Two upright rails, 220 mm apart, hold the upper and lower cameras of an inspection head. Four are needed a year. Each lies against the rear face of a 40 mm beam and is held there by a single M8 screw, put in from behind, into a nut in the beam. Taking the beam's axis as zero, a cross member joins the rails at +185 mm, and a 20 mm high link plate ties the upper camera's own rail in at +552 mm. The lower camera unit slides along both rails around -181 mm, 50 mm each way, guided by keys for an 8 mm slot, which are fed in from the bottom end. Lamp brackets clamp on at about +430 mm, and on one rail at -130 mm. The upper camera unit weighs 25 N and should not move the rail by more than 0.3 mm.

Keys, link, lamp brackets and cross member all want a continuous slot, on different faces. I use 40 x 40 aluminium profile with 8 mm slots, sawn to 1,010 mm.

The one machined feature is a 9 mm hole straight through, 438 mm from the lower end, for the M8 screw into the beam. It lies on the centre line of the slots.

Above the beam the rail runs up 572 mm, which leaves 10 mm over the top edge of the link plate. Below it runs 438 mm, well past the lower camera's travel, and the open end lets the keys in.

Stiffness: 25 N acting fully sideways at the link bends one rail by 25 x 552³ / (3 x 70,000 x 113,000) = 0.18 mm, within the limit even without help from the second rail.

The part in build123d (millimetres):

```python
"""Ladder rail. z runs up from its lower end, so the beam's axis is at z = 438.

The table of lengths also lists the machine's other profiles; castors, bays, door and rack concern only those.
"""

import functools
from build123d import *

P = 40
HALF = P / 2
EDGE_R = 2
SLOT, LIP, SLOT_WIDE, SLOT_DEEP, SLOT_FLOOR = 8.2, 4.5, 20, 12.2, 12
HEAVY_SLOT_WIDE = 16.4  # under the lips of the heavy series
CORE_D = 10.2  # tapping size of the castors' M12 stems
CORNER_D, CORNER_PITCH = 6, 30
CROSS_D, CROSS_AT, CROSS_DEEP = 14, 30, 30  # bore for a connector's cross piece
CLEAR = {3: 3.4, 4: 4.5, 5: 5.5, 6: 6.6, 8: 9}  # clearance holes
RACK_BAY, CHAMBER, SIDE = 450, 630, 870  # clear widths and clear depth
LOW_BAY = 130  # clear width of the feeder's low bay behind the open door
BASE, POST = 128, 1415  # castor height, corner post length
TOP = BASE + POST
X_LEFT = HALF
X_CENTRE = X_LEFT + RACK_BAY + P
X_RIGHT = X_CENTRE + CHAMBER + P
X_BAY = X_RIGHT + LOW_BAY + P
Z_BOTTOM, Z_TOP = BASE + HALF, TOP - HALF
Z_LEDGE = 910
DOOR_GAP, DOOR_W = 3, 622
DOOR_H = Z_TOP - Z_BOTTOM - P - 2 * DOOR_GAP
BEAM_U = (-565, 230)
BEAM_W = -82
LADDER, LADDER_W, RUNG_W = 220, (-520, 490), 103
ARM_L = 420
UPRIGHT_L = 95
STAY_L = 145
STUB_L = 100
LOW = Align.CENTER, Align.CENTER, Align.MIN
X = Vector(1, 0, 0)
Y = Vector(0, 1, 0)


def frame(origin, x, z):
    return Plane(origin, x_dir=x, z_dir=z).location


RUNG_L = LADDER - P
PROFILES = {  # length, and the ends that take a connector
    "Corner post": (POST, ()),
    "Front corner post": (POST, ()),
    "Inner post": (POST - P, (0,)),
    "Front centre post": (POST - P, (0,)),
    "Bay post": (Z_LEDGE + HALF - BASE, ()),
    "Bottom rail": (X_BAY - X_LEFT - P, (0, 1)),
    "Rack bay rail": (RACK_BAY, (0, 1)),
    "Chamber rail": (CHAMBER, (0, 1)),
    "Side rail": (SIDE, (0, 1)),
    "Door rail": (DOOR_W, ()),
    "Door stile": (DOOR_H - 2 * P, (0, 1)),
    "Beam": (BEAM_U[1] - BEAM_U[0], ()),
    "Ladder rail": (LADDER_W[1] - LADDER_W[0], ()),
    "Rung": (RUNG_L, (0, 1)),
    "Sliding rung": (RUNG_L - 1, ()),
    "Camera rail": (LADDER_W[1] - RUNG_W - HALF, (0,)),
    "Arm": (ARM_L, (0,)),
    "Upright": (UPRIGHT_L, (0,)),
    "Stay": (STAY_L, (0,)),
    "Lamp stub": (STUB_L, (0,)),
}
CASTOR_THREAD = 30
LADDER_HOLE = BEAM_W - LADDER_W[0]
HEAVY = "Front corner post", "Front centre post"  # of the heavy series, whose solid corners take the rack's threads


@functools.cache
def profile_section(heavy=False):
    mouth, under, floor, wide = SLOT / 2, HALF - LIP, HALF - SLOT_DEEP, HEAVY_SLOT_WIDE if heavy else SLOT_WIDE
    flank = [(mouth, HALF + 1), (mouth, under), (wide / 2, under), (wide / 2, floor + (wide - SLOT_FLOOR) / 2), (SLOT_FLOOR / 2, floor)]
    with BuildSketch() as section:
        RectangleRounded(P, P, EDGE_R)
        Circle(CORE_D / 2, mode=Mode.SUBTRACT)
        if not heavy:
            with GridLocations(CORNER_PITCH, CORNER_PITCH, 2, 2):
                Circle(CORNER_D / 2, mode=Mode.SUBTRACT)
        with PolarLocations(0, 4):
            Polygon(*[(-x, y) for x, y in flank], *flank[::-1], align=None, mode=Mode.SUBTRACT)
    return section.sketch


def cross_bores(name):
    length, ends = PROFILES[name]
    return [(CROSS_AT, length - CROSS_AT)[end] for end in ends]


STEM_CASTOR_STEM = 12  # stem diameter, 0 for a bolt hole
name = "Ladder rail"
castor = False
holes = [(0, LADDER_HOLE, CLEAR[8], P)]

with BuildPart() as bar:
    extrude(profile_section(name in HEAVY), amount=PROFILES[name][0])
    for x, z, d, deep in [*[(0, z, CROSS_D, CROSS_DEEP) for z in cross_bores(name)], *holes]:
        with Locations(frame((x, -HALF, z), X, Y)):
            Cylinder(d / 2, deep, align=LOW, mode=Mode.SUBTRACT)
    if castor:  # M12 for the stem
        Cylinder(STEM_CASTOR_STEM / 2, CASTOR_THREAD, align=LOW, mode=Mode.SUBTRACT)

result = bar.part
```
